This part closes the top of a showerhead in a vacuum chamber, lets the process gas in and brings it 1 kW of RF.

- Datum: its underside, on the axis; -y points to the chamber's front, and angles count from +x. A blocker plate, 101 mm in radius, is screwed there with six M3 on radius 95.5 mm, the first at 0°.
- Showerhead: a cup of 103 mm inside radius; its flange, 128 mm in radius, lies 21 mm above the datum, with twelve M4 threads on radius 122 mm, the first at 15°. The joint must seal; an O-ring of 213 x 3.53 mm is available.
- Gas: a feed block stands on the axis, held by two M4 at ±9.5 mm. Its foot must be 12 mm above the datum, level with a second block on the lid at x = -71, y = -178 mm; the two M4 lie square to the line between the blocks. Gas bore 4.6 mm.
- RF strap: two M3, 10 mm apart, 81 mm from the axis towards -y.
- Clamps press on the flange from above, 30 mm over the datum.
- Cooling: deionised water-glycol at 4 bar, as the part is live; hoses leaving upwards, one each side of +y.
- Atmosphere above, vacuum with TEOS and ozone below.
- 150 a year.

Vacuum, coolant, gas and RF all meet in this part, so every joint saved is a leak saved. I turn it as one cup from a disc of 6061-T6, which conducts both heat and RF and can be welded.

The feed block's height fixes the floor at 12 mm. The M4 holes go 9 mm deep and stay blind, so no screw opens a way into the vacuum. The wall is 7 mm thick and keeps 0.5 mm to the showerhead's cup. The flange is 9 mm thick, with the O-ring's groove 2.7 mm deep in its underside; that squeezes the cord by 24%.

Coolant runs in a ring from radius 44 to 60 mm, milled into the floor from above, with a dam between inlet and outlet. A step round it takes a welded cap. Below the channel 3.5 mm of metal remain: 0.5 MPa over a 16 mm span gives 0.5 x (16 / 3.5)² / 2 = 5 MPa.

The gas bore opens in a 14 mm cone at the underside.

CAD program (CadQuery, mm):

```python
"""Gas box. Origin on its underside."""

from math import atan2, degrees
import cadquery as cq

CLEAR = {3: 3.4, 4: 4.5, 5: 5.5, 6: 6.6}
COUNTERBORE = {3: 6, 4: 8, 6: 11}
CORD, GROOVE_W, GROOVE_H = 3.53, 4.6, 2.7  # large O-rings, squeezed by 24 %
GAS_AT = (-71, -178)
GAS_BORE = 4.6
LID_T = 21
STRAP_Y = -72
STRAP_HOLES = [(-5, -9), (5, -9)]
SHOWER_R = 108
FLANGE_R = 128
SHOWER_TOP = 30
SHOWER_SCREW_R = 122
INLET_CONE = 14
SHOWER_WALL = 5
GAS_BOX_WALL = 7
GAS_BOX_Z = 9
GAS_BOX_TOP = 39
BLOCKER_SCREW_R = 95.5
SHOWER_SCREW_Z = 4
STACK_SEALS = (246, 225, 213)  # bores of the O-rings under isolator, showerhead and gas box
COOL_IN = 44
COOL_OUT = 60
COOL_FLOOR = 3.5
COOL_CAP_Z = 18
FEED_SCREW_Y = 9.5

FEED_ANGLE = degrees(atan2(GAS_AT[1], GAS_AT[0]))
STRAP_SCREWS = [(x, STRAP_Y + y) for x, y in STRAP_HOLES]


def level(z):
    """A horizontal workplane at a height."""
    return cq.Workplane("XY", origin=(0, 0, z))


floor, flange, top, cap = (z - GAS_BOX_Z for z in (LID_T, SHOWER_TOP, GAS_BOX_TOP, COOL_CAP_Z))
r = SHOWER_R - SHOWER_WALL - 0.5
well = r - GAS_BOX_WALL

# The turned body, with the inlet's countersink and the well's rounded corner
body = (
    cq.Workplane("XZ")
    .moveTo(INLET_CONE / 2, 0)
    .lineTo(r - 1, 0)
    .lineTo(r, 1)
    .lineTo(r, flange)
    .lineTo(FLANGE_R, flange)
    .lineTo(FLANGE_R, top)
    .lineTo(well, top)
    .lineTo(well, floor + 2)
    .tangentArcPoint((well - 2, floor), relative=False)
    .lineTo(GAS_BORE / 2, floor)
    .lineTo(GAS_BORE / 2, (INLET_CONE - GAS_BORE) / 2)
    .close()
    .revolve(360, (0, 0, 0), (0, 1, 0))
)

seal_groove = (
    level(flange)
    .circle((STACK_SEALS[2] + CORD + GROOVE_W) / 2)
    .circle((STACK_SEALS[2] + CORD - GROOVE_W) / 2)
    .extrude(GROOVE_H)
)

cap_seat = level(cap).circle(COOL_OUT + 2).circle(COOL_IN - 2).extrude(floor - cap)

# A ring with a dam between its ports.
coolant_passage = (
    level(COOL_FLOOR)
    .circle(COOL_OUT)
    .circle(COOL_IN)
    .extrude(floor - COOL_FLOOR)
    .cut(level(COOL_FLOOR).center(0, FLANGE_R / 2).rect(8, FLANGE_R).extrude(floor - COOL_FLOOR))
    .edges("|Z")
    .edges(cq.selectors.BoxSelector((-10, 1, 0), (10, FLANGE_R, top)))
    .fillet(5.5)
)

shower_holes = (
    level(flange)
    .polarArray(SHOWER_SCREW_R, 15, 360, 12)
    .circle(CLEAR[4] / 2)
    .extrude(top - flange)
)
shower_counterbores = (
    level(flange + SHOWER_SCREW_Z)
    .polarArray(SHOWER_SCREW_R, 15, 360, 12)
    .circle(COUNTERBORE[4] / 2)
    .extrude(top - flange - SHOWER_SCREW_Z)
)
blocker_holes = level(0).polarArray(BLOCKER_SCREW_R, 0, 360, 6).circle(3 / 2).extrude(7.5)
feed_holes = level(floor).polarArray(FEED_SCREW_Y, FEED_ANGLE + 90, 360, 2).circle(4 / 2).extrude(-9)
strap_holes = level(floor).pushPoints(STRAP_SCREWS).circle(3 / 2).extrude(-7)

result = (
    body.cut(seal_groove)
    .cut(cap_seat)
    .cut(coolant_passage)
    .cut(shower_holes)
    .cut(shower_counterbores)
    .cut(blocker_holes)
    .cut(feed_holes)
    .cut(strap_holes)
)
```
